A pair of these hangs a welding torch below the turning head of a machine, one on each side of a 15 mm thick lug above and a 15 mm thick torch arm below. The lug's and the arm's pivots are 194 mm apart, with a spacer midway; all three take M10 bolts, which are tightened once the wire end has been set on the turning axis. A side pull of 49 N can act at the wire end, 505 mm below the upper pivot. Weight here hangs at the end of a long boom. At 60 machines a year, 120 are wanted.

The pull makes 49 × 0.505 = 25 N m at the upper pivot. Two flat bars, 50 mm wide and 8 mm thick, see under 4 MPa across their bolt holes when it acts in their plane, so strength isn't the question. Width is there for stiffness in that plane. The setting holds by friction, which comes from the bolts' pull and not from a broad face: the bars press hard only within about 25 mm across, round each bolt, at a mean radius of some 9 mm. With two faces and a friction coefficient of 0.15, the upper bolt must pull 25 / (2 × 0.15 × 0.009) = 9.3 kN. Tightened to 40 N m, an M10 bolt of class 8.8 pulls about 20 kN.

I choose 6061 aluminium, a third of steel's weight at the boom's end, and cut the links from 8 mm plate by laser. Both are the same piece, with no left or right.

Three 10.2 mm holes, 97 mm apart, fit M10 bolts closely, so little play is left to upset the setting before they are tight. The middle bolt and spacer tie the two bars into one stiff frame against sideways bending. The ends run 18 mm past the outer holes, with 18 mm corner radii.

The model, in CadQuery:

```python
"""Holder link."""

import cadquery as cq

LINK_W = 50
LINK_T = 8
LINK_PITCH = 97
PIVOT_D = 10.2

link = (
    cq.Workplane("XY")
    .box(LINK_W, LINK_T, 2 * LINK_PITCH + 36)
    .edges("|Y")
    .fillet(18)
    .faces("<Y")
    .workplane(origin=(0, 0, 0))
    .rarray(1, LINK_PITCH, 1, 3)
    .hole(PIVOT_D)
)

result = link
```
